The rotor of a small stepper motor turns on this shaft, and a pinion on its front end drives an extruder. Heights are from the motor's rear face, forward positive.

- Two ball bearings, bore 5 mm, inner rings 6.6 outside: from 1.6 to 5.6 and from 15.9 to 19.9. Both must seat axially; a spring pushes the rear one forward.
- Two steel cores, bore 6.0 +0.04/0, from 6.3 to 10.3 and from 11.3 to 15.3, held against turning.
- An axial ring magnet, bore 6.2, lies between them. The shaft must not short-circuit it.
- Pinion: bore 2.0 H6 with a 0.3 chamfer, from 21.4 to 25.4.
- Load: 0.1 N m, with 43 N across the pinion's middle.
- Rotor run-out counts in hundredths of a millimetre.
- The rear end stays inside the motor.
- 100,000 a year; up to 110 °C.

A carbon-steel shaft would lead the magnet's flux from core to core. Stainless 303 is non-magnetic and cuts freely, so the shaft is turned from bar. Journals, core seat and nose are then ground in one holding, which keeps them in line.

The middle is knurled and ground to 6.06 mm, so the cores press on by 0.011 to 0.06 and can't turn. Its rear end is the shoulder for the rear bearing. A collar, 6.5 mm across and 0.6 long, has the front core on one side and the front bearing on the other. It stays smaller than the bearing's inner ring, so it can't rub on the shield.

The nose is 2.016 mm, for a press fit in the pinion. Bending there is 32 x 43 x 2 / (π x 2.016³) = 107 MPa, and torsion adds 62. A root radius of 0.3 eases the step, and the pinion's chamfer clears it. The shaft starts 0.6 mm inside the rear face.

The model, in FreeCAD:

```python
"""Shaft."""

import FreeCAD as App
import Part
from FreeCAD import Vector

CAP_H = 5.2
REAR_REGISTER, FRONT_REGISTER = 1, 1.5  # their depths
LEAD_IN = 0.3
PILOT_H = 1.5
FRONT_FLOOR = 1  # ahead of the bearing
SHEET = 0.5
STATOR_SHEETS = 23  # eighteen lie open between the caps; the stack is held to half a sheet
CORE_BORE = 6
BEARING_BORE = 5
BEARING_W = 4
WASHER_H = 0.5  # as fitted
SHIM_T = 0.3  # picked from 0.05 to 0.55, in steps of 0.05, to suit the gauged stack; the heights here are for the middle one
PINION_W = 4
PINION_BORE = 2
PINION_TIP = 6  # above the flange
JOURNAL_D = BEARING_BORE  # js4
KNURL_D = CORE_BORE + 0.06  # as ground over the crests of its knurl
KNURL_EDGE = 0.1
COLLAR_D = 6.5
COLLAR_H = 0.6
NOSE_D = PINION_BORE + 0.016  # plain and ground
NOSE_EDGE = 0.1
NOSE_ROOT_R = 0.3
SHOULDER_EDGE = 0.5
SHAFT_END_Z = 0.6
STACK_H = STATOR_SHEETS * SHEET
STACK_Z = CAP_H - REAR_REGISTER
FACE_Z = STACK_Z + STACK_H + CAP_H - FRONT_REGISTER
REAR_FLOOR = 0.8  # behind the shim
REAR_BEARING_Z = REAR_FLOOR + SHIM_T + WASHER_H
SHOULDER_Z = REAR_BEARING_Z + BEARING_W
FRONT_BEARING_Z = FACE_Z + PILOT_H - FRONT_FLOOR - BEARING_W
COLLAR_Z = FRONT_BEARING_Z - COLLAR_H
PINION_Z = FACE_Z + PINION_TIP - PINION_W


def half_section(*corners):
    """A section to revolve, from corners (r, z)."""
    points = [Vector(r, 0, z) for r, z in corners]
    return Part.Face(Part.makePolygon(points + points[:1]))


def shaft_profile():
    """(r, z) from the rear end to the nose, with z above the motor's rear face. Both inner rings seat on the shaft's own shoulders."""
    journal, knurl, collar, nose = JOURNAL_D / 2, KNURL_D / 2, COLLAR_D / 2, NOSE_D / 2
    tip = PINION_Z + PINION_W
    return [
        (journal - LEAD_IN, SHAFT_END_Z), (journal, SHAFT_END_Z + LEAD_IN),
        (journal, SHOULDER_Z), (knurl - KNURL_EDGE, SHOULDER_Z), (knurl, SHOULDER_Z + LEAD_IN), (knurl, COLLAR_Z),
        (collar, COLLAR_Z), (collar, FRONT_BEARING_Z), (journal, FRONT_BEARING_Z),
        (journal, PINION_Z - SHOULDER_EDGE), (journal - SHOULDER_EDGE, PINION_Z),
        (nose, PINION_Z), (nose, tip - NOSE_EDGE), (nose - NOSE_EDGE, tip)]


profile = shaft_profile()
section = half_section((0, profile[0][1]), *profile, (0, profile[-1][1]))
shaft = section.revolve(Vector(0, 0, 0), Vector(0, 0, 1), 360)

nose_root = [e for e in shaft.Edges
             if isinstance(e.Curve, Part.Circle)
             and abs(e.Curve.Radius - NOSE_D / 2) < 1e-4
             and abs(e.Curve.Center.z - PINION_Z) < 1e-4]
shaft = shaft.makeFillet(NOSE_ROOT_R, nose_root)

result = shaft
Part.show(result)
```
